A rack holds 96 glass test tubes, 13 mm across and 150 long, for a sampling needle. This part keeps them upright. It is used at two levels, so 100 a year are needed.
- Rack: 1.21 mm stainless, 95 wide, 327.6 long between its end walls. The tubes stand on its floor.
- Datum: underside of the rack's floor. The part's top faces lie at 53 and 113.
- The end walls have windows. They are solid from 34.5 to 55.5 and from 75 to 117.
- The needle is 2.5 mm thick and the tube's mouth 11.4 mm; a mouth may stand at most 2 mm off its place.
- Tubes go in and out by hand, wet with solvent.
- Neighbouring racks follow at 100 mm.

Ninety-six tubes in 92 x 327.6 mm fit as 6 x 16, at pitches of 15 and 19.5 mm. The holes are 13.5 mm, so a tube drops in freely. At worst it leans by 0.5 mm between the two levels, which puts its mouth about 0.6 mm off.

Across the plate only 1.5 mm of metal stays between holes. The laser cuts that in 1.21 mm sheet, and the plate carries no weight, as the tubes stand on the floor below. Lengthwise the webs are 6 mm.

The ends are folded down by 14 mm. These lips lie flat against the solid bands of the rack's end walls, where they are spot-welded without showing in a window. 304 suits the rack it is welded to and stands wet solvent without a coating.

The part in build123d (millimetres):

```python
"""Hole plate 96. Its top face is z = 0, which lies at 53 and at 113 above the underside of the rack's floor."""

import math
from build123d import *

THIN = 1.21
SHEET = 1.52
THICK = 1.9
CHEEK_T = 2.66
BEND_R = {THIN: 1.5, SHEET: 2, THICK: 2.5, CHEEK_T: 3.5}
UNF10, UNF14 = 4.83, 6.35  # 10-32 high-pressure port, 1/4-28 low-pressure port
PITCH = {3: 0.5, 4: 0.7, 5: 0.8, 6: 1, 8: 1.25, 10: 1.5, UNF10: 0.794, UNF14: 0.907}
CONE_D = (3.2, 2)
CLEAR = {3: 3.4, 4: 4.5, 5: 5.5, 6: 6.6, 8: 9}
CLINCH = {3: (4.2, 6.3, 1.5), 4: (5.4, 7.9, 2)}  # self-clinching nuts: hole, body, height
LEAD_IN = 0.4


def grid(first, second):
    return [(a, b) for a in first for b in second]


def about(middle, size):
    return middle - size / 2, middle + size / 2


def row(count, pitch, middle=0):
    return [middle + (k - (count - 1) / 2) * pitch for k in range(count)]


RACK_L = 330
SHELF_W = 92
SHELF_LIP = 14
TUBES = {96: (13, 150), 75: (16, 150), 70: (18, 150), 30: (25, 150)}
TUBE_SPOTS = {96: grid(row(6, 15), row(16, 19.5)), 75: grid(row(5, 18), row(15, 21)), 30: grid(row(3, 30), row(10, 31.5)),
              70: [(x, y + 21.5 * (k % 2 - 0.5) / 2) for k, x in enumerate(row(5, 17.5)) for y in row(14, 21.5)]}
WELL_PLATES_Y = (-85, 85)
NEST = (86, 128.3)
NEST_SCREWS = grid(about(0, 64), [NEST[1] / 2 + 6.5])
ADD, CUT = Mode.ADD, Mode.SUBTRACT
WAY = {"x": Vector(1, 0, 0), "y": Vector(0, 1, 0), "z": Vector(0, 0, 1)}
MIDDLE = [(0, 0)]


def spot(axis, level, at=(0, 0)):
    """The point at that level of an axis; at: its two other coordinates, in the order x, y, z."""
    return Vector(*{"x": (level, *at), "y": (at[0], level, at[1]), "z": (*at, level)}[axis])


def across(axis, level):
    return {"x": Plane.YZ, "y": Plane.XZ, "z": Plane.XY}[axis].offset(-level if axis == "y" else level)


def prism(axis, span, corners, mode=ADD):
    """Extrudes an outline of corners (a, b) or (a, b, radius)."""
    with BuildSketch(across(axis, span[0])) as outline:
        Polygon(*[c[:2] for c in corners], align=None)
        for c in corners:
            if len(c) > 2 and c[2]:
                fillet(outline.vertices().sort_by_distance((*c[:2], 0))[0], c[2])
    extrude(outline.sketch, span[1] - span[0], WAY[axis], mode=mode)


def block(x, y, z, r=0, axis="z", mode=ADD):
    """A block between two sizes on each axis; r rounds the edges along one of them."""
    span, a, b = {"x": (x, y, z), "y": (y, x, z), "z": (z, x, y)}[axis]
    prism(axis, span, [(a[0], b[0], r), (a[1], b[0], r), (a[1], b[1], r), (a[0], b[1], r)], mode)


def shapes(axis, span, spots, draw, mode=ADD):
    """Extrudes a pattern of one sketched shape."""
    with BuildSketch(across(axis, span[0])) as pattern:
        with Locations(*spots):
            draw()
    extrude(pattern.sketch, span[1] - span[0], WAY[axis], mode=mode)


def rounds(axis, d, span, spots=MIDDLE, mode=ADD):
    shapes(axis, span, spots, lambda: Circle(d / 2), mode)


def folded(axis, span, line, t):
    """Sheet of thickness t that lies to the left of a line, bent at its corners."""
    points, r = [Vector(*p) for p in line], BEND_R[t]
    ways = [(b - a).normalized() for a, b in zip(points, points[1:])]
    near, far = [], []
    for p, before, after in zip(points, [ways[0], *ways], [*ways, ways[-1]]):
        turn = before.cross(after).Z
        q = p + Vector(-before.Y - after.Y, before.X + after.X) * (t / (1 + before.dot(after)))
        radii = (0, 0) if abs(turn) < 1e-6 else (r + t, r) if turn > 0 else (r, r + t)
        near.append((p.X, p.Y, radii[0]))
        far.append((q.X, q.Y, radii[1]))
    prism(axis, span, near + far[::-1])


def inset(span, by):
    return span[0] + by, span[1] - by


def hole(axis, d, span, spots=MIDDLE, kind="through", pitch=None, frame=Location()):
    """Holes from the first level to the second. kind: through, point (blind, as drilled), flat (counterbore), sink (countersunk for a screw of size d),
    tap (blind), tap flat (a port with a flat floor), tap through, fit (a blind H7 seat), fit through, cone (a steel ferrule's seat),
    ream (a blind sealing bore), flare (a pointed seat or lead-in) or fine (a passage drilled on from a floor)."""
    depth, p = abs(span[1] - span[0]), pitch or PITCH.get(d, 0)
    core = round(d - p, 1)
    side = {"through": lambda: [(d, 0), (d, depth), (0, depth)],
            "flat": lambda: [(d, 0), (d, depth), (0, depth)],
            "ream": lambda: [(d, 0), (d, depth), (0, depth)],
            "point": lambda: [(d, 0), (d, depth), (0, depth + 0.18 * d)],
            "fine": lambda: [(d, 0), (d, depth), (0, depth + 0.18 * d)],
            "cone": lambda: [(d, 0), (CONE_D[1], depth), (0, depth)],
            "flare": lambda: [(d, 0), (0, depth)],
            "sink": lambda: [(2.24 * d + 0.1, 0), (CLEAR[d], (2.24 * d + 0.1 - CLEAR[d]) / 2), (CLEAR[d], depth), (0, depth)],
            "tap": lambda: [(d, 0), (d, depth), (core, depth), (core, depth + 3 * p), (0, depth + 3 * p + 0.18 * core)],
            "tap flat": lambda: [(d, 0), (d, depth), (core, depth), (core, depth + 2 * p), (0, depth + 2 * p)],
            "tap through": lambda: [(d, 0), (d, depth), (0, depth)],
            "fit": lambda: [(d + 2 * LEAD_IN, 0), (d, LEAD_IN), (d, depth), (0, depth)],
            "fit through": lambda: [(d + 2 * LEAD_IN, 0), (d, LEAD_IN), (d, depth), (0, depth)]}[kind]()
    cutter = Solid.revolve(Face(Wire.make_polygon([(0, 0, 0), *[(dia / 2, 0, z) for dia, z in side]])), 360, Axis.Z)
    way = WAY[axis] * math.copysign(1, span[1] - span[0])
    add([frame * Plane(spot(axis, span[0], s), z_dir=way).location * cutter for s in spots], mode=CUT)


def nest_places():
    return [Pos(0, y, 0) * Rot(0, 0, turn) for y in WELL_PLATES_Y for turn in (0, 180)]


def nest_screws():
    return [tuple((at * Pos(*s)).position)[:2] for at in nest_places() for s in NEST_SCREWS]


places = 96

y = inset(about(0, RACK_L), THIN)
with BuildPart() as plate:
    folded("x", about(0, SHELF_W), [(y[1], -SHELF_LIP), (y[1], 0), (y[0], 0), (y[0], -SHELF_LIP)], THIN)
    if places:
        rounds("z", TUBES[places][0] + 0.5, (0, -THIN), TUBE_SPOTS[places], CUT)
    else:
        block(about(0, 36), about(0, 28), (-THIN, 0), 3, mode=CUT)
        hole("z", CLINCH[3][0], (0, -THIN), nest_screws())

result = plate.part
```
